- Needed: the live electrode of a small RF plasma source, 300 a year. It should strike in air at 0.4 to 2 mbar with 5 W at 13.56 MHz, and run at 20 W.
- It fits on an aluminium hub 23.8 mm across. Datum z = 0 is the hub's rear seat; the hub ends at z = 11.
- Two M3 threads in the hub lie opposite each other at z = 3.5. The screw heads are 2.4 mm high.
- A 1.5 mm gas vent leaves the hub at z = 7.5, 90° from the screws, and must stay open.
- A nut on the axis, up to z = 14.7, is turned with a 7 mm socket from the outlet side.
- Earthed chamber wall: 37 mm bore. Keep every live part, heads included, 3 mm from it.
- The outlet opening is at z = 68; end at least 10 mm before it.
- Up to about 150 °C, in oxygen plasma.

The wall and the screw heads limit the outside to 37 - 2 × (3 + 2.4) = 26.2 mm. A 1 mm sheet rolled to 24 mm inside gives 26 mm, and the heads keep 3.1 mm.

5052 sheet rolls without cracking and can stay bare. The part is cut flat, rolled and tumbled, with no weld: a 4° open seam, about 0.8 mm wide, lies over the hub's vent and lets the screws draw the tube down.

To strike at 5 W it needs places that hold electrons. The 131 holes of 3 mm each act as a small hollow cathode; the striking power is still to be tested. They lie in nine staggered rings from z = 13.5, so the first clears the hub by 1 mm. The webs are about 1.8 mm, wider than the sheet is thick.

At 50 mm long it stops 18 mm before the outlet, and its open end admits the socket.

CAD program (CadQuery, mm):

```python
"""Electrode. Rolled screen with an open seam; each hole is a hollow cathode."""

import cadquery as cq

M3_CLEAR = 3.4
HUB_SCREWS = [(90, 3.5), (270, 3.5)]
SCREEN_D, SCREEN_T, SCREEN_L, SCREEN_SEAM = 24, 1, 50, 4  # inside; the open seam in degrees
SCREEN_HOLE, SCREEN_ROUND, SCREEN_RINGS, SCREEN_PITCH, SCREEN_FIRST = 3, 16, 9, 4.1, 13.5


def radial(angle, z, r):
    """A place on a cylinder about Z that looks outward."""
    return cq.Location((0, 0, 0), (0, 0, 1), angle) * cq.Location((r, 0, z), (0, 1, 0), 90)


def staggered(count, rings, first, pitch):
    """Angles and heights of staggered holes round a shell; none lies on the seam at 0 degrees."""
    return [(360 / count * (k + ring % 2 / 2), first + ring * pitch) for ring in range(rings) for k in range(1 - ring % 2, count)]


def screen_holes():
    return [(a, z) for a, z in staggered(SCREEN_ROUND, SCREEN_RINGS, SCREEN_FIRST, SCREEN_PITCH) if min(a, 360 - a) > 180 / SCREEN_ROUND]


holes = (
    cq.Workplane("XY")
    .pushPoints([radial(*hole, SCREEN_D / 2) for hole in screen_holes()])
    .cylinder(3 * SCREEN_T, SCREEN_HOLE / 2)
)
screws = (
    cq.Workplane("XY")
    .pushPoints([radial(*at, SCREEN_D / 2) for at in HUB_SCREWS])
    .cylinder(3 * SCREEN_T, M3_CLEAR / 2)
)

screen = (
    cq.Workplane("XZ")
    .moveTo(SCREEN_D / 2, 0)
    .rect(SCREEN_T, SCREEN_L, centered=False)
    .revolve(360 - SCREEN_SEAM, (0, 0, 0), (0, 1, 0))
    .rotate((0, 0, 0), (0, 0, 1), SCREEN_SEAM / 2)
    .cut(holes)
    .cut(screws)
)

result = screen
```
